This part is both the last belt wheel and the axle of a robot's shoulder. Take z along the axis toward the arm. Two 6808 bearings, 40 x 52 x 7 mm, sit at z -5 to 2 and 15.5 to 22.5; only their inner rings, about 43.8 mm outside, may be touched.

A GT3 belt 9 mm wide arrives at z -22.5 to -13.5 from a 16-tooth pinion and must be geared down 4:1. It is a closed belt, pushed on from the end away from the arm. The space round it is 64.6 mm across.

The arm seats at z = 22.5 with four M4 screws on a 20 mm square, reaching 8 mm in, and has a 14.3 mm square socket 3.5 mm deep. Torque is 3.5 N m in use and 5.75 N m at most. We build one.

Four to one from 16 teeth makes 64 teeth, 60.4 mm over the tips. The belt comes on from the far end, so that end stays open and only the inner side has a flange. At 63 mm across, it clears the space by 0.8 mm.

Wheel and axle are one PETG print, so no joint between them can slip. It is printed teeth down, and six perimeters put solid plastic in the journal's skin. A printed cylinder isn't round enough for a bearing, so the journal is turned to 40.08 mm for a light press. A 43.5 mm shoulder stops it against the first inner ring alone.

On the arm's side a 14 mm square key, 3 mm high, sets the angle. Four M4 inserts take the screws; at 5.75 N m each screw sees 5.75 / (4 × 0.0141) = 102 N sideways if the key carries nothing.

The part in FreeCAD (millimetres):

```python
"""Shoulder pulley."""

import FreeCAD as App
import Part
from FreeCAD import Vector
from math import atan2, cos, pi, sin, sqrt

# GT3 belt profile
PITCH, PITCH_LINE, DEPTH, GROOVE_R, FLANGE = 3, 0.381, 1.14, 0.9, 1.3
SECOND_W = 9
SECOND_TRACK_W = SECOND_W + 1
SHOULDER_T = 64
B6808 = (40, 52, 7)
LAND_D = 43.5
PRESS = 0.08
INSERT_L = {3: 4, 4: 8}
KEY, KEY_H = 14, 3                        # square that clocks a link on its pulley
FAR_SEAM_Z = -5
SECOND_TRACK = -23
SHOULDER_BEARING_Z = 22.5                 # outer face of the near bearing
ARM_FIX_D = 4


def grid(dx, dy, z):
    return [Vector(sx * dx / 2, sy * dy / 2, z) for sx, sy in ((1, 1), (-1, 1), (-1, -1), (1, -1))]


def peg(d, z0, z1):
    return Part.makeCylinder(d / 2, z1 - z0, Vector(0, 0, z0))


def taper(d0, d1, z0, z1):
    """A cone of d0 at z0 and d1 at z1."""
    return Part.makeCone(d0 / 2, d1 / 2, z1 - z0, Vector(0, 0, z0))


def journal(d, root, end, lead=0.5):
    """A peg with a lead-in chamfer."""
    edge = end - lead
    return peg(d, root, edge).fuse(taper(d, d - 2 * lead, edge, end))


def octagon(side, corner, z):
    h = side / 2
    k = h - corner
    points = [(h, -k), (h, k), (k, h), (-k, h), (-h, k), (-h, -k), (-k, -h), (k, -h), (h, -k)]
    return Part.Face(Part.makePolygon([Vector(x, y, z) for x, y in points]))


def insert_holes(d, places, spare=1.5):
    """Holes for heat-set inserts."""
    depth = INSERT_L[d] + spare
    return [Part.makeCylinder((d + 1) / 2, depth + 0.5, p - Vector(0, 0, depth)) for p in places]


def tip_d(teeth):
    return teeth * PITCH / pi - 2 * PITCH_LINE


def toothed_wheel(teeth, z):
    tip_r = tip_d(teeth) / 2
    groove_at = tip_r - DEPTH + GROOVE_R
    # half the angle that a groove takes out of the tip circle
    x = (tip_r**2 + groove_at**2 - GROOVE_R**2) / (2 * groove_at)
    half = atan2(sqrt(tip_r**2 - x**2), x)
    step = 2 * pi / teeth

    def polar(r, angle):
        return Vector(r * cos(angle), r * sin(angle), z)

    edges = []
    for k in range(teeth):
        a = k * step
        edges.append(Part.Arc(polar(tip_r, a - half), polar(tip_r - DEPTH, a), polar(tip_r, a + half)).toShape())
        edges.append(Part.Arc(polar(tip_r, a + half), polar(tip_r, a + step / 2), polar(tip_r, a + step - half)).toShape())
    return Part.Face(Part.Wire(edges))


def pulley_rim(teeth, track, width):
    """A printed pulley: the teeth, and beyond them a sloping flange."""
    far = track + width
    flange_d, slope = tip_d(teeth) + 2 * FLANGE, FLANGE * 2 / 3
    return [
        toothed_wheel(teeth, track).extrude(Vector(0, 0, width)),
        taper(tip_d(teeth), flange_d, far, far + slope),
        peg(flange_d, far + slope, far + slope + 0.6),
    ]


def square_key(side, z0, z1):
    return octagon(side, 1, z0).extrude(Vector(0, 0, z1 - z0))


rim = pulley_rim(SHOULDER_T, SECOND_TRACK, SECOND_TRACK_W)      # the belt slides on over its open end
pulley = peg(LAND_D, SECOND_TRACK, FAR_SEAM_Z).multiFuse(rim + [
    journal(B6808[0] + PRESS, FAR_SEAM_Z, SHOULDER_BEARING_Z),
    square_key(KEY, SHOULDER_BEARING_Z, SHOULDER_BEARING_Z + KEY_H),
]).removeSplitter()
for hole in insert_holes(ARM_FIX_D, grid(20, 20, SHOULDER_BEARING_Z)):
    pulley = pulley.cut(hole)

result = pulley
Part.show(result)
```
